- Carries everything in a fermenter's base; 200 a year. Datum: vessel axis at bench level, x right, y back, z up, mm.
- Cover, 217 wide, fits between the sides. Outline (y, z): −154, 28; −77, 105; 58, 105; 74, 133; 244.5, 133. M4 screws: sides (−6, 92), (231, 121); floor (0, −134); rear x ±76, z 122.
- Bulkhead M4: sides (−55, 38), (−55, 82). Heater bridge M4: (10, 72).
- Floor, underside z 15: feet M4 (±82, −102), (±82, 200); rods M6 (32, 231), (−94, 231), each with about 11 N held 75 off-axis; supply M3, 115.6 × 64.8 about (−10.5, 98); board M3, x −69, 18, y 167, 219; earth studs M4 (60, 175), (52, 192).
- Rear (x, z): inlet 27.5 × 47.5 at (72, 70); air (−55, 80), M4 14 and 30 above; D-sub 9 at x −64, −31, 2, z 31.
- Drains a 90 wide heater well; vents the waste heat of a unit that draws 240 W.

Two hundred a year does not pay for press tools, so one blank of 1.5 mm DC01 steel is laser-cut, bent and powder-coated. Floor, both sides and rear wall come from the same sheet, which leaves no joints to earth or align. Powder insulates, so the floor's inside face is masked 10 mm across round both earth studs: their 8 mm toothed washers must seat on bare steel. The sides are cut to the cover's outline, so the cover lies between them and ends flush.

All bends share a 3 mm outside radius. The rear wall stops 0.4 mm short of each side so that it can fold up between them.

Nine floor slots, 4 × 90 mm at 12 mm pitch, lie under the heater well: they drain spills and let air in. Nine slots high in the rear wall let warm air out. Feet and rear lip get 5.4 mm holes for M4 clinch nuts, so those screws need no loose nuts inside.

Outline, slots and windows are broken 0.3 mm on both faces, because hands and cables pass over them.

The model, in CadQuery:

```python
"""Chassis."""

from math import radians, tan
import cadquery as cq

SHEET, BEND_R, BENCH_GAP = 1.5, 3, 15  # BEND_R is the outside radius
EDGE_BREAK = 0.3  # chassis and cover are too large to tumble, so their blanks are brushed
BASE_W, NOSE_Y, REAR_Y, LIP_H, LIP_SCREWS = 220, -154, 244.5, 17, (76, 122)  # the cover's lip laps over the rear wall
NOSE_Z, DECK_Z, UPPER_Z, STEP_Y, STEP_ANGLE = 28, 105, 133, 58, 60
BROW_Y, CHIN_Y = NOSE_Y + DECK_Z - NOSE_Z, NOSE_Y + NOSE_Z - BENCH_GAP
UPPER_Y = STEP_Y + (UPPER_Z - DECK_Z) / tan(radians(STEP_ANGLE))
FLOOR_Z, INNER_X = BENCH_GAP + SHEET, BASE_W / 2 - SHEET
COVER_SCREWS, BULKHEAD_SCREWS, BRIDGE_SCREWS = [(-6, 92), (231, 121)], [(-55, 82), (-55, 38)], [(10, 72)]
CHIN_AT, FEET = (0, CHIN_Y + 7), [(x, y) for x in (-82, 82) for y in (-102, 200)]
SUPPLY_AT = (-10.5, 98)
SUPPLY_HOLES = (115.6, 64.8)
POWER_AT = (-31, 202)
POWER_HOLES = [(x, y) for x in (-38, 49) for y in (-35, 17)]
INLET_AT = (72, 70)
FLOW_AT = (-55, 80)
FLOW_SCREWS = (14, 30)
EARTHS = [(60, 175), (52, 192)]
SOCKET_PITCH = 33
SOCKET_Z = 31
JACKS = [(-12.5, 0), (12.5, 0)]
GRID_D = 90
BARS = [(32, 231), (-94, 231)]


def holes(plane, places, d, depth=2 * SHEET):
    """Cutters for round holes that enter along the plane's normal."""
    return plane.pushPoints(places).circle(d / 2).extrude(depth)


def window(plane, places, size, radius=1):
    """Cutters for windows with rounded corners."""
    blocks = plane.pushPoints(places).rect(*size).extrude(2 * SHEET)
    return blocks.edges(cq.selectors.ParallelDirSelector(plane.plane.zDir)).fillet(radius)


def corners(size, centre=(0, 0)):
    return [(centre[0] + i * size[0] / 2, centre[1] + j * size[1] / 2) for i in (-1, 1) for j in (-1, 1)]


FLOW_HOLES = [(FLOW_AT[0], FLOW_AT[1] + y) for y in FLOW_SCREWS]
LIP_HOLES = [(s * LIP_SCREWS[0], LIP_SCREWS[1]) for s in (-1, 1)]
REAR_SOCKETS = [(POWER_AT[0] + k * SOCKET_PITCH, SOCKET_Z) for k in (-1, 0, 1)]
JACK_SCREWS = [(x + u, z + v) for x, z in REAR_SOCKETS for u, v in JACKS]
POWER_POSTS = [(POWER_AT[0] + x, POWER_AT[1] + y) for x, y in POWER_HOLES]
brushed = True

half, end = BASE_W / 2, REAR_Y - BEND_R
bend_z, inner_r = BENCH_GAP + BEND_R, BEND_R - SHEET

# floor and side walls
chassis = (
    cq.Workplane("XZ", origin=(0, REAR_Y, 0))
    .moveTo(-half, UPPER_Z)
    .lineTo(-half, bend_z)
    .tangentArcPoint((BEND_R, -BEND_R))
    .lineTo(half - BEND_R, BENCH_GAP)
    .tangentArcPoint((BEND_R, BEND_R))
    .lineTo(half, UPPER_Z)
    .lineTo(INNER_X, UPPER_Z)
    .lineTo(INNER_X, bend_z)
    .tangentArcPoint((-inner_r, -inner_r))
    .lineTo(BEND_R - half, FLOOR_Z)
    .tangentArcPoint((-inner_r, inner_r))
    .lineTo(-INNER_X, UPPER_Z)
    .close()
    .extrude(2 * REAR_Y)
)

# side view; a third number rounds that corner
side = [(CHIN_Y + 1, BENCH_GAP), (end - 2, BENCH_GAP), (end - 2, BENCH_GAP + 5), (REAR_Y, BENCH_GAP + 5), (REAR_Y, UPPER_Z, 2), (UPPER_Y, UPPER_Z, BEND_R),
        (STEP_Y, DECK_Z, SHEET), (BROW_Y, DECK_Z, BEND_R), (NOSE_Y, NOSE_Z, BEND_R), (CHIN_Y - 4, BENCH_GAP + 4), (CHIN_Y + 1, BENCH_GAP + 4)]
envelope = cq.Workplane("YZ", origin=(-half, 0, 0)).polyline([p[:2] for p in side]).close().extrude(BASE_W)
for y, z, radius in (p for p in side if len(p) == 3):
    envelope = envelope.edges(cq.selectors.NearestToPointSelector((0, y, z))).fillet(radius)
chassis = chassis.intersect(envelope)

# bend between floor and rear wall
rear_bend_w = BASE_W - 10
rear_bend = (
    cq.Workplane("YZ", origin=(-rear_bend_w / 2, 0, 0))
    .moveTo(end - 5, BENCH_GAP)
    .lineTo(end, BENCH_GAP)
    .tangentArcPoint((BEND_R, BEND_R))
    .lineTo(REAR_Y, BENCH_GAP + 6)
    .lineTo(REAR_Y - SHEET, BENCH_GAP + 6)
    .lineTo(REAR_Y - SHEET, bend_z)
    .tangentArcPoint((-inner_r, -inner_r))
    .lineTo(end - 5, FLOOR_Z)
    .close()
    .extrude(rear_bend_w)
)
rear_wall = (
    cq.Workplane("XY")
    .box(2 * INNER_X - 0.8, SHEET, UPPER_Z - BEND_R - BENCH_GAP - 5, centered=(True, False, False))
    .translate((0, REAR_Y - SHEET, BENCH_GAP + 5))
)
chassis = chassis.union(rear_bend).union(rear_wall)

floor = cq.Workplane("XY", origin=(0, 0, BENCH_GAP))
rear = cq.Workplane("XZ", origin=(0, REAR_Y, 0))
across = cq.Workplane("YZ", origin=(-half, 0, 0))

chassis = chassis.cut(window(rear, [INLET_AT], (27.5, 47.5)))
chassis = chassis.cut(window(rear, REAR_SOCKETS, (19.6, 11.4), 3))  # D-sub, shell E
# vents; those in the floor also drain the heater well
chassis = chassis.cut(window(floor, [(12 * k, 0) for k in range(-4, 5)], (4, GRID_D), 1.5))
chassis = chassis.cut(window(rear, [(20 + 10 * k, UPPER_Z - LIP_H - 8) for k in range(-4, 5)], (4, 14), 1.5))

# lines through the sheet and along its bends stay sharp
kept_lengths = (SHEET, end - 2 - (CHIN_Y + 1), rear_bend_w)


def on_border(edge):
    """True for the edges of the sheet's outline, vents and windows, on both faces."""
    return edge.geomType() != "LINE" or all(abs(edge.Length() - length) > 0.01 for length in kept_lengths)


if brushed:
    chassis = chassis.edges().filter(on_border).chamfer(EDGE_BREAK)

# round holes
chassis = (
    chassis
    .cut(holes(across, COVER_SCREWS + BULKHEAD_SCREWS + BRIDGE_SCREWS, 4.5, BASE_W))
    .cut(holes(rear, FLOW_HOLES, 4.5))
    .cut(holes(floor, [CHIN_AT], 4.5))
    .cut(holes(floor, FEET, 5.4))
    .cut(holes(rear, LIP_HOLES, 5.4))
    .cut(holes(floor, BARS, 6.6))
    .cut(holes(floor, corners(SUPPLY_HOLES, SUPPLY_AT), 3.4))
    .cut(holes(floor, EARTHS, 4))
    .cut(holes(floor, POWER_POSTS, 4.2))
    .cut(holes(rear, [FLOW_AT], 10))
    .cut(holes(rear, JACK_SCREWS, 3.2))
)

result = chassis
```
